In a small planetary gearbox this part gathers the force of three planets and turns the output shaft. The datum is the shaft's axis.
- Three hardened pins, 3.175 mm in diameter, are held at one end only, on a radius of 7.25 mm, 120 degrees apart. They must not work loose.
- The planets are 5.4 mm wide and run 0.15 mm from this part.
- The shaft's end is 7 mm round with two flats 5.2 mm apart, and offers 3 mm of length. The joint must have no play.
- It turns inside a ring gear whose teeth leave a 22.4 mm circle.
- Between the planets' running gap and the shaft's circlip lie 3.7 mm.
- Output torque reaches 1.2 N m at stall, in both directions.
- Greased and enclosed. 4,000 a year.

Four press fits in a small disc decide the material. C45 plate in its ductile state can give a little round each fit, where a fully hardened disc might crack. The blank is laser-cut; the drive hole is then broached and the pin holes are reamed from it, so that the planets share the load.

At 1.2 N m each pin takes 1.2 / (3 × 0.00725) = 55 N, acting 2.85 mm from the plate. That is 50 MPa of bending in the pin. A 3 mm plate grips it and uses the full length of the shaft's flats, with 0.7 mm left before the circlip.

The disc is 21.8 mm across, 0.3 mm clear of the ring's teeth all round. At least 2 mm of steel remains outside each pin hole and between pin and shaft. The pins are pressed in by 0.015 mm and the shaft by 0.02 mm, which takes out the play when the motor reverses.

CAD program (OpenSCAD, mm):

```openscad
// Output carrier.

$fn = 96;

MODULE = 0.5;
RING_TEETH = 46;
PLANETS = 3;
PLANET_TEETH = [14, 17];
PLANET_AT = [for (n = PLANET_TEETH) MODULE * (RING_TEETH - n) / 2];
PLANET_PIN = 3.175;
PIN_PRESS = 0.015;
CARRIER_D = 21.8;
CARRIER_T = [2.8, 3];
// the output shaft's end in its carrier
STUB_D = 7;
STUB_FLAT = 2.6;
STUB_PRESS = 0.02;
eps = 0.01;

// Round, with two flats.
module stub_section(less = 0) {
    intersection() {
        circle(d = STUB_D - less);
        square([2 * STUB_FLAT - less, STUB_D], center = true);
    }
}

difference() {
    cylinder(d = CARRIER_D, h = CARRIER_T[1]);
    translate([0, 0, -eps])
        linear_extrude(CARRIER_T[1] + 2 * eps)
            stub_section(STUB_PRESS);
    for (i = [0 : PLANETS - 1])
        rotate([0, 0, i * 360 / PLANETS])
            translate([PLANET_AT[1], 0, -eps])
                cylinder(d = PLANET_PIN - PIN_PRESS, h = CARRIER_T[1] + 2 * eps);
}
```
